A winch drum is a 10 mm shaft that crosses a robot's tray. A gearbox carries one end. This part carries the other.

- Bearing: flanged, 10 x 22 x 6 mm, with a flange 25 mm across and 1.5 mm thick.
- The part bolts to the flat inner side of a rail, whose slot takes M5 hammer nuts. The slot's centre lies 55 mm below the shaft's axis and 10 mm below the rail's top.
- The bearing must not stand out on the rail's side of the part.
- The gearbox sets the shaft's line, so this end has to follow it at assembly.
- Load: up to 115 N from the cord, across the shaft, forward and up at 45 degrees.
- Clean, dry hall. One a year.

The load lies in the plane of the rail's side, so a flat plate on that side is pulled along its own plane and barely bends. I cut one from 5 mm 6061-T6 by laser, 54 x 85 mm, and ream the 22 mm bearing seat afterwards, since a laser-cut hole isn't round enough for a bearing.

Behind its flange the bearing is 4.5 mm long, so it ends inside the 5 mm plate. The flange bears on the face away from the rail.

Two M5 screws, 36 mm apart, hold it to the slot. The cord's forward part, 81 N at 55 mm, makes 4.5 N·m, or about 125 N on each screw, up on the rear one and down on the front one. Each also takes half of the cord's direct pull, 41 N up and 41 N forward, so the rear screw carries the most, about 170 N. Their 5.5 mm holes and the slot let the plate shift; it is tightened last, when the shaft has lined it up. Four more 5.5 mm holes are spare.

The model, in OpenSCAD:

```openscad
/*
Bearing plate.

x runs to the robot's rear and y up from the floor (z in the robot): the shaft's axis is at x 662, y 600, and the rail's top at y 555.
The bearing's flange lies on the face z = 0, the rail on the face z = 5.
*/

$fn = 96;
eps = 0.01;

SIDES = [-1, 1];
THICK = 5;
PLATE_CORNER = 4;
CLEAR = 5.5;  // clearance holes
LEAD_IN = 0.4;  // chamfer of shafts and seats
BAR = 20;
TRAY_Z = 515;
TRAY_H = 2 * BAR;
TRAY_SLOT_Z = TRAY_Z + TRAY_H - BAR / 2;
DRUM = [662, 600];  // x, z
WINCH_BEARING = [10, 22, 6];
PILLOW_W = 54;
PILLOW_TOP = 620;
PILLOW_PITCH = 36;
PILLOW_SPARE_Z = [575, 612];

module ream(d, depth) {
    translate([0, 0, -eps])
        cylinder(d = d, h = depth + 2 * eps);
    translate([0, 0, -eps])
        cylinder(r1 = d / 2 + LEAD_IN + eps, r2 = d / 2, h = LEAD_IN + eps);
}

module circles(d, points) {
    for (point = points)
        translate(point)
            circle(d = d);
}

module face() {
    bottom = TRAY_SLOT_Z - BAR / 2;
    difference() {
        offset(r = PLATE_CORNER)
            offset(delta = -PLATE_CORNER)
                translate([DRUM[0] - PILLOW_W / 2, bottom])
                    square([PILLOW_W, PILLOW_TOP - bottom]);
        circles(CLEAR, [
            for (side = SIDES, z = concat([TRAY_SLOT_Z], PILLOW_SPARE_Z))
                [DRUM[0] + side * PILLOW_PITCH / 2, z]
        ]);
    }
}

module plate() {
    difference() {
        linear_extrude(THICK)
            face();
        translate(DRUM)
            ream(WINCH_BEARING[1], THICK);
    }
}

plate();
```
